- Soft grip surface over the palm of a prosthetic hand; it keeps dirt out of the drives.
- Datum: centre of the wrist face; X to the fingers, Y to the little finger, Z out of the palm.
- Lies on a rigid palm shell, about 48 mm wide at X 6 and 77 mm at X 70. The shell has 4.4 mm holes at X/Y 45/13, 68/2.4 and 60/−16.
- Wrist plate: its front face, at X 4, has two holes, 3 mm across and 1.8 mm deep, at Y ±6.5, Z 16.5.
- A rubber thumb bellows is bonded in. Its oval skirt has half axes of 23.6 and 18.2 mm, centred at X 27.5, Y −12, turned −32°, from Z 20.25 to 23.25. Its apron laps the thumb-side edge by 3 mm.
- A separate strap closes it round the back.
- The back cover's edge lies at Z −2. From there up to Z −0.5 the chassis is undercut along both sides.
- At the front it meets the knuckle block, whose rear face crosses Y 0 at X 78.3 and slants 8° back toward the little finger. Four nut towers on the block rise to about Z 15, 11.3, 14 and 18.7, from index to little finger; behind each lies a nut guide of the chassis.
- Gripping drags it sideways. Fitters roll it back by hand for service.
- −5 to 45 °C, sweat.
- 500 a year.

It must grip, stretch and come off by hand, so it is rubber. EPDM suits sweat and the temperature range. Compression moulding needs only a simple tool for 500 a year, and the soft part can be stripped off its core past the undercut hems.

The wall is 1.5 mm. Grip grooves 0.7 mm deep leave 0.8 mm under them. Four run right across the palm and shorter ones lie beside the thumb.

Bonding it down would stop service, so shape holds it. Three 4.35 mm studs stand in the shell's holes against shear, two tapered pegs plug into the wrist plate, and thickened hems tuck under the edges at both sides.

A raised oval collar has a seat for the bellows' skirt. It is 3 mm deep toward the wrist and the fingers. On the little-finger side the wall's inner face lies higher, at about Z 21.5, so the seat is open below and the bond is only about 1.8 mm high: the weak spot of this joint. The thumb-side edge is thickened inside where the apron laps it, so the joint has rubber behind it.

The part in CadQuery (millimetres):

```python
"""Gaiter."""

import math
import cadquery as cq

WRIST_PLATE_T = 4
INDEX_AT, INDEX_ROLL = (100.5, -26.5, -4), -8
NUT_Z = 13.5
CUTTER_R = 2.1  # inside corners of milled pockets
SKEW = 8  # the knuckle block slants back toward the little finger
BLOCK_BACK = 77.5
BAND_BACK = 82.5
SEAM_Z = -2
GAITER_WALL = 1.5
PALM_ROWS = [
    (WRIST_PLATE_T, -25, 25, 18, 22, 22.5, 22, 3, 2.4, 2.4, 3),
    (10, -29.2, 26.4, 20.5, 22.5, 23.3, 24, 3.2, 2.7, 2.7, 3.8),
    (18, -35.5, 30.4, 21.3, 23, 23.8, 26.5, 3.4, 3, 3, 4.6),
    (30, -38, 33.2, 21, 23.5, 24, 27.2, 3.5, 3, 3, 4.4),
    (45, -38.5, 36.5, 20, 23.5, 23.8, 27.3, 3.5, 3, 2.9, 3.8),
    (60, -38.5, 39.5, 18.95, 23.5, 22, 27.5, 3.5, 3, 2.5, 3.5),
    (70, -38.5, 41.5, 18.2, 23.5, 20.3, 28, 3.5, 2.9, 2.2, 3.5),
    (BAND_BACK / math.cos(math.radians(SKEW)), -38, 44, 15.2, 23.5, 18.8, 27.5, 3.5, 2.8, 1.85, 3.5),
]
GAITER_EDGE = [(-60, 80), (-38, 80), (-23, BAND_BACK + 0.3), (-4, BAND_BACK + 0.3), (10, BLOCK_BACK - 0.1), (45, BLOCK_BACK - 0.1)]  # block y, x
GROOVE_W, GROOVE_DEEP, GROOVE_FIRST, GROOVE_PITCH = 1.8, 0.7, 71, 6.2
BLOCK_SCREWS = [(83, -27.5, 1.5), (85, -9, 2.5), (81, 8.8, 5.5)]
COLLAR_AT, COLLAR_A, COLLAR_B, COLLAR_Z, COLLAR_TURN = (27.5, -12), 23, 17.6, 23.25, -32
COLLAR_BLEND = [(0, 0.1), (0.9, 0.9), (2.4, 1.7), (5, 2.6)]  # it runs out into the palm: so far sideways, so far down
LAP = 3
APRON_HEM, APRON_Y, APRON_WALL = [(9, 3), (47, 9.8)], -18, 1.1
GUARD_SCREWS = [(44, -14.8), (45, 13)]
BAR_OVER = 4.8
LEDGE_Z = -0.5
COVER_SCREWS = [(9.5, 16), (68, 2.4)]  # under the gaiter
HEMS = [[(8, -23), (17, -29.3), (24, -32.5), (33, -34.3), (79, -34.3)], [(8, 21.5), (19.5, 26)], [(35, 29.8), (70, 37.3)]]
ACCESS_D, STUDS = 4.4, [(*GUARD_SCREWS[1], 18.6), (*COVER_SCREWS[1], 15), (60, -16, 16.6)]  # its studs stand in holes of the shell against shear: X, Y and their lower ends
PEGS, PEG_D, PEG_L = [(-6.5, 16.5), (6.5, 16.5)], 3, 1.8  # it plugs into the wrist plate at these (Y, Z)
BLOCK = cq.Location((0, 0, 0), (0, 0, 1), SKEW)
COLLAR = cq.Location((*COLLAR_AT, 0), (0, 0, 1), COLLAR_TURN)
HERE = cq.Location()


def turned(point, angle):
    c, s = math.cos(math.radians(angle)), math.sin(math.radians(angle))
    return point[0] * c - point[1] * s, point[0] * s + point[1] * c


def belt(*circles):
    """The face inside a belt laid anticlockwise round circles (u, v, radius). A negative radius is a hollow, 0 a corner."""
    normals = [math.atan2(b[1] - a[1], b[0] - a[0]) - math.acos((a[2] - b[2]) / math.dist(a[:2], b[:2])) for a, b in zip(circles, circles[1:] + circles[:1])]
    on = lambda c, angle: cq.Vector(c[0] + c[2] * math.cos(angle), c[1] + c[2] * math.sin(angle), 0)
    edges = []
    for k, circle in enumerate(circles):
        start, end = normals[k - 1], normals[k]
        if circle[2]:
            sweep_angle = (end - start) % math.tau if circle[2] > 0 else -((start - end) % math.tau)
            edges.append(cq.Edge.makeThreePointArc(on(circle, start), on(circle, start + sweep_angle / 2), on(circle, end)))
        edges.append(cq.Edge.makeLine(on(circle, end), on(circles[(k + 1) % len(circles)], end)))
    return cq.Face.makeFromWires(cq.Wire.assembleEdges(edges))


def outline(*corners, r=0):
    """A polygon through corners (u, v) or (u, v, radius); r rounds those that name no radius."""
    if sum(a[0] * b[1] - b[0] * a[1] for a, b in zip(corners, corners[1:] + corners[:1])) < 0:
        corners = corners[::-1]
    circles = []
    for k, corner in enumerate(corners):
        p = cq.Vector(corner[0], corner[1], 0)
        a, b = ((cq.Vector(q[0], q[1], 0) - p).normalized() for q in (corners[k - 1], corners[(k + 1) % len(corners)]))
        radius = corner[2] if len(corner) > 2 else r
        centre = p + (a + b) * (radius / abs(a.cross(b).z)) if radius else p
        circles.append((centre.x, centre.y, math.copysign(radius, b.cross(a).z)))
    return belt(*circles)


def rect(u0, u1, v0, v1, r=0):
    return outline((u0, v0), (u1, v0), (u1, v1), (u0, v1), r=r)


def prism(sketch, axis, low, high, at=HERE):
    """A sketch in (y, z), (x, z) or (x, y), extruded along x, y or z of the frame at."""
    plane, along = {"x": ("YZ", cq.Vector(1, 0, 0)), "y": ("XZ", cq.Vector(0, 1, 0)), "z": ("XY", cq.Vector(0, 0, 1))}[axis]
    face = sketch.moved(cq.Location(along * low) * cq.Location(cq.Plane.named(plane)))
    return cq.Workplane(obj=cq.Solid.extrudeLinear(face, along * (high - low)).moved(at))


def blend(rows, x):
    """The row at x, on curves that pass through the rows and never overshoot them."""
    k = min(max(sum(r[0] <= x for r in rows) - 1, 0), len(rows) - 2)
    rates = [[(v - u) / (b[0] - a[0]) for u, v in zip(a, b)] for a, b in zip(rows, rows[1:])]
    slopes = [rates[0], *([2 * p * q / (p + q) if p * q > 0 else 0 for p, q in zip(a, b)] for a, b in zip(rates, rates[1:])), rates[-1]]
    h = rows[k + 1][0] - rows[k][0]
    t = (x - rows[k][0]) / h
    return [(1 + 2 * t) * (1 - t) ** 2 * a + t * (1 - t) ** 2 * h * p + t * t * (3 - 2 * t) * b + t * t * (t - 1) * h * q for a, b, p, q in zip(rows[k], rows[k + 1], slopes[k], slopes[k + 1])]


def arch(u0, u1, height, fullness, put, inset=0, steps=10):
    """Half a section, from u1 over to u0, with draft at both feet. height(s) and fullness(s) take s from -1 to 1; put(u, h) places a point."""
    middle, half, fine = (u0 + u1) / 2, (u1 - u0) / 2, []
    for k in range(401):
        c, s = math.cos(k * math.pi / 400), abs(math.sin(k * math.pi / 400))
        reach = (abs(c) ** fullness(c) + s ** fullness(c)) ** (-1 / fullness(c))
        h = height(c * reach) * s * reach
        fine.append((middle + (half - 0.03 * h) * c * reach, h))
    run = [0]
    for a, b in zip(fine, fine[1:]):
        run.append(run[-1] + math.dist(a, b))
    points = [put(u1 - inset, 0)]
    i = 0
    for k in range(1, steps):
        while run[i + 1] <= run[-1] * k / steps:
            i += 1
        (a, b), (c, d), step = fine[i], fine[i + 1], run[i + 1] - run[i]
        t = (run[-1] * k / steps - run[i]) / step
        points.append(put(a + (c - a) * t - inset * (d - b) / step, b + (d - b) * t + inset * (c - a) / step))
    feet = [(put(-0.04, up) - put(0, 0)).normalized() * (run[-1] / steps) for up in (1, -1)]
    return cq.Edge.makeSpline([*points, put(u0 + inset, 0)], tangents=feet, parameters=list(range(steps + 1)), scale=False)


def closed(edge):
    return cq.Wire.assembleEdges([edge, cq.Edge.makeLine(edge.endPoint(), edge.startPoint())])


def palm_arch(x, up, inset=0, nose=True):
    """The section of the palm (up = 1) or of the back (-1). The palm is hollow across, and rounds off toward the nut towers."""
    _, y0, y1, back, radial, centre, ulnar, n_palm, n_back, n_ulnar, n_heel = blend(PALM_ROWS, min(x, PALM_ROWS[-1][0]))
    t = min((x - WRIST_PLATE_T) / 45, 1)
    slant = math.tan(math.radians(SKEW)) * t * t * (3 - 2 * t)
    put = lambda y, h: cq.Vector(x - y * slant, y, SEAM_Z + up * h)

    def height(s):
        w, p = math.sin(s * math.pi / 2), put((y0 + y1) / 2 + s * (y1 - y0) / 2, 0)
        along, across = turned((p.x, p.y), -SKEW)
        near = min(max(1 - (blend(GAITER_EDGE, across)[1] - along) / 7, 0), 1.6)
        return centre + (ulnar - radial) / 2 * w + ((ulnar + radial) / 2 - centre) * w * w - nose * 2.6 * near**2

    if up > 0:
        return arch(y0, y1, height, lambda s: n_heel if s > 0 else n_palm, put, inset, 20)
    return arch(y0, y1, lambda s: back, lambda s: n_ulnar if s > 0 else n_back, put, inset, 20)


def palm_skin(inset=0, start=WRIST_PLATE_T, past=0):
    end, count = PALM_ROWS[-1][0] + past, 30
    return cq.Workplane(obj=cq.Solid.makeLoft([closed(palm_arch(start + (end - start) * k / count, 1, inset)) for k in range(count + 1)]))


def band(inset, low, high):
    """The palm's outline where it meets the knuckle block, extruded along the block's x."""
    face = cq.Face.makeFromWires(cq.Wire.assembleEdges([palm_arch(PALM_ROWS[-1][0], up, inset, nose=False) for up in (1, -1)]))
    along = cq.Vector(*turned((1, 0), SKEW), 0)
    return cq.Workplane(obj=cq.Solid.extrudeLinear(face.moved(cq.Location(along * (low - BAND_BACK))), along * (high - low)))


def above_towers():
    """The air over the four nut towers, in the block's (y, z)."""
    (_, a, _), (_, b, _), (_, c, _) = BLOCK_SCREWS
    r, w = CUTTER_R, CUTTER_R + 0.1
    return outline((-60, 6.2), (-43.4, 6.2, r), (-42.6, 15, 5), (a - w, 14.6, 3), (a - w, 6.3, r), (a + w, 6.3, r), (a + w, 11.3, 1.5), (b - w, 11.3, 1.5), (b - w, 6.3, r), (b + w, 6.3, r),
                   (b + w, 12.8, 1.5), (c - w, 13.9, 1.5), (c - w, 10.2, r), (c + w, 10.2, r), (c + w, 18.4, 2.5), (23.4, 18.7, 5), (24.6, 10.2, r), (45, 10.2), (45, 35), (-60, 35))


def hems(low, high):
    return [
        cq.Workplane(origin=(0, 0, low))
        .polyline([*edge, (edge[-1][0], math.copysign(50, edge[0][1])), (edge[0][0], math.copysign(50, edge[0][1]))])
        .close()
        .extrude(high - low)
        for edge in HEMS
    ]


def wrist_opening():
    return rect(-17, 17, -14.5, 14, 3)


def gaiter_grooves():
    """Cutters for the grip grooves: four right across the palm, shorter ones on both sides of the thumb, and a row down each edge."""
    cutters, r = [], GROOVE_W / 2
    across = [(0, -45, 22), (1, -44, 21), (2, -43, 20), (3, -42, 19), (4, -41, -34.5), (4, -3.5, 18), (5, 1.5, 17)]
    for k, y0, y1 in across:
        x = GROOVE_FIRST - k * GROOVE_PITCH
        cutters.append(prism(belt((x, y0, r), (x, y1, r)), "z", 8, 30, BLOCK))
    places = [GROOVE_FIRST - k * GROOVE_PITCH for k in range(6)]
    tilted = BLOCK * cq.Location((0, 0, 0), (1, 0, 0), -54)
    cutters += [prism(belt((x + 1.3, -0.3, 1.2), (x + 4, 13, 1.2)), "z", 25, 45, tilted) for x in places]
    cutters += [prism(belt((x, 1, r), (x, 6, r)), "y", -60, -40, BLOCK) for x in places[:5]]
    floor = palm_skin(GROOVE_DEEP)
    return cq.Workplane().newObject([cutter.cut(floor).val() for cutter in cutters])


def collar(more, low, high):
    return cq.Workplane(cq.Plane(COLLAR)).workplane(offset=low).ellipse(COLLAR_A + more, COLLAR_B + more).extrude(high - low)


def collar_blend():
    ovals = [
        cq.Wire.makeEllipse(COLLAR_A + 1.3, COLLAR_B + 1.3, cq.Vector(0, out, COLLAR_Z - down), cq.Vector(0, 0, 1), cq.Vector(1, 0, 0)).moved(COLLAR)
        for out, down in COLLAR_BLEND
    ]
    return cq.Workplane(obj=cq.Solid.makeLoft(ovals))


def palm_rubber():
    """The ribbed rubber palm with the collar of the thumb bellows."""
    front_wall = BLOCK_BACK - GAITER_WALL
    index_nut_z = INDEX_AT[2] + NUT_Z * math.cos(math.radians(INDEX_ROLL))
    edge = outline(*((x, y, 10) for y, x in GAITER_EDGE[1:-1]), GAITER_EDGE[-1][::-1], (95, 45), (95, -60), GAITER_EDGE[0][::-1])
    rubber = (
        palm_skin()
        .cut(gaiter_grooves())
        .union(collar(1.5, 3, COLLAR_Z))
        .union(collar_blend())
        .cut(palm_skin(GAITER_WALL, WRIST_PLATE_T + GAITER_WALL, front_wall - BAND_BACK))
        .cut(collar(-0.3, 2, COLLAR_Z + 1))
        .cut(prism(wrist_opening(), "x", 0, WRIST_PLATE_T + GAITER_WALL + 0.1))
        .cut(band(GAITER_WALL + 0.3, front_wall - 0.5, BAND_BACK + 1).cut(prism(above_towers(), "x", front_wall - 1.5, BAND_BACK + 2, BLOCK)))
        .cut(prism(rect(-35, -29.1, 5, index_nut_z + BAR_OVER + 0.2), "x", front_wall - 0.5, BLOCK_BACK + 1, BLOCK))  # the index guide is wider than its tower
        .cut(prism(edge, "z", 0, 30, BLOCK).intersect(prism(outline((-60, 5), (45, 10), (45, 30), (-60, 30)), "x", 70, 95, BLOCK)))
    )
    r, length = (PEG_D + 0.1) / 2, PEG_L + 0.5
    for y, z in PEGS:
        peg = cq.Solid.makeCone(r, r - length * math.tan(math.radians(3)), length, cq.Vector(WRIST_PLATE_T + 0.5, y, z), cq.Vector(-1, 0, 0))
        rubber = rubber.union(cq.Workplane(obj=peg))
    return rubber


def thumb_window(less=0):
    """The edge of the palm that the thumb swings through."""
    (x0, z0), (x1, z1) = APRON_HEM
    return prism(outline((x0 + less, z0 + less), (x1 - less, z1 + less), (x1 - less, 40), (x0 + less, 40), r=6 - less), "y", -50, APRON_Y - less)


def thumb_apron():
    """The outer layer of that edge: a thin skin that belongs to the bellows, and folds under the thumb."""
    return thumb_window().cut(palm_skin(APRON_WALL)).cut(collar(0.4, 0, 41))


# The bellows with its apron is moulded apart and bonded in
gaiter = palm_rubber().union(
    thumb_window(-GAITER_WALL).intersect(palm_skin(GROOVE_DEEP + 0.1)).cut(palm_skin(2 * APRON_WALL)).cut(collar(-0.3, 0, 41))  # backs the lap
)
studs = [cq.Workplane(origin=(x, y, z)).circle((ACCESS_D - 0.05) / 2).extrude(30 - z) for x, y, z in STUDS]
under_grooves = palm_skin(GROOVE_DEEP + 0.3)
for hold in (*hems(SEAM_Z - 1, LEDGE_Z - 0.05), *studs):
    gaiter = gaiter.union(hold.intersect(under_grooves))
for room in (thumb_window(LAP), thumb_apron(), collar(0.6, COLLAR_Z - LAP, COLLAR_Z + 1)):
    gaiter = gaiter.cut(room)

result = gaiter
```
